Eight reagent vials travel together in a rack that slides into a chilled lane. The rack must carry the cold from the lane's floor to the vials.

The lane is 39 mm wide, with 3.5 mm radii in its rear corners; lanes repeat every 44 mm. Measure lengths forward from the lane's end wall. On its way in, the rack climbs a ramp and crosses a 10 mm wide drain groove. A 6 x 3 mm disc magnet sits in the lane's end wall, 7.5 mm above the floor, and a second one in the rack should meet it. The vials are 60 mm high and taper from 31 x 23 mm at the foot to 32 x 24 at the rim, with 4 mm corners. The probe expects them 28 mm apart, the first 19 mm from the end wall, standing 3 mm above the floor. A hollow plastic handle, 19.2 mm wide inside at its narrowest and 24 mm high, is to be bonded to the front; it begins 237.5 mm from the end wall.

Full vials weigh under 0.5 kg together. Condensation is constant. 700 racks a year.

The rack is a heat path first, so it is solid aluminium in contact with the lane's floor. I rout it from 6061-T6 plate and anodise it against the condensation. At 700 a year, with straight pockets, it needs no tool of its own.

The block is 38 x 231 x 28 mm, with 0.5 mm of play each side in the lane. Eight pockets, 31.8 x 23.8 mm and 25 deep, leave a 3 mm floor. At the pocket's mouth the tapering vial is 31.4 mm wide, so about 0.2 mm of air remains each side there, and 0.4 at the foot. The pocket corners have a 4.1 mm radius, which an 8 mm cutter can reach.

The rear corners have a 4 mm radius, to clear the lane's 3.5. A 3 mm chamfer under the rear edge lets it climb the ramp and cross the groove. The magnet's hole is drilled in the rear end, where I leave 7 mm of metal, and sinks the magnet by 0.2 mm. In front, a tongue 19 mm wide and 23 high leaves the handle's epoxy a gap of 0.1 to 0.3 mm at the sides.

The model, in CadQuery:

```python
"""Rack. A metal block that stands on the cold plate and carries the cold round the foot of each vial.

y = 0 is the block's front face, and y runs back to the lane's end wall at y = 231; z = 0 is the lane's floor.
"""

import cadquery as cq


def row(first, pitch, count):
    return [first + pitch * i for i in range(count)]


RACK_W = 38
RACK_L = 231
RACK_H = 28
RACK_FLOOR = 3
NOSE_CHAMFER, MAGNET_D, MAGNET_T, MAGNET_Z, MAGNET_SUNK = 3, 6, 3, 7.5, 0.2
TONGUE_W, TONGUE_L, TONGUE_H, TONGUE_R = 19, 28, 23, 6.5
VIAL_Y = row(16, 28, 8)
VIAL_R = 4
VIAL_POCKET = (31.8, 23.8)


def drilled(point, d, depth):
    """A blind hole, drilled toward -y, that ends in the drill's point."""
    return (
        cq.Workplane("XY", origin=point)
        .polyline([(0, 0), (d / 2, 0), (d / 2, -depth), (0, -depth - 0.3 * d)])
        .close()
        .revolve(360, (0, 0), (0, 1))
    )


tongue = cq.Workplane("XY", origin=(0, -TONGUE_L, 0)).box(
    TONGUE_W, TONGUE_L, RACK_H, centered=(True, False, False)
)
tongue_top = cq.Workplane("XY", origin=(0, -TONGUE_L, TONGUE_H)).box(
    RACK_W, TONGUE_L - TONGUE_R, RACK_H - TONGUE_H, centered=(True, False, False)
)
pockets = (
    cq.Workplane("XY", origin=(0, 0, RACK_FLOOR))
    .pushPoints([(0, y) for y in VIAL_Y])
    .rect(*VIAL_POCKET)
    .extrude(RACK_H)
    .edges("|Z")
    .fillet(VIAL_R + 0.1)
)
nose = (
    cq.Workplane("YZ")
    .polyline([(RACK_L - NOSE_CHAMFER, 0), (RACK_L, 0), (RACK_L, NOSE_CHAMFER)])  # rides up the ramp and over the gutter
    .close()
    .extrude(RACK_W / 2, both=True)
)

result = (
    cq.Workplane("XY")
    .box(RACK_W, RACK_L, RACK_H, centered=(True, False, False))
    .edges("|Z and >Y")
    .fillet(4)
    .union(tongue)
    .edges("|Z")
    .edges(cq.selectors.BoxSelector((-TONGUE_W / 2 - 1, -1, 0), (TONGUE_W / 2 + 1, 1, RACK_H)))
    .fillet(TONGUE_R)
    .cut(tongue_top)
    .cut(pockets)
    .cut(nose)
    .cut(drilled((0, RACK_L, MAGNET_Z), MAGNET_D + 0.1, MAGNET_T + MAGNET_SUNK))
)
```
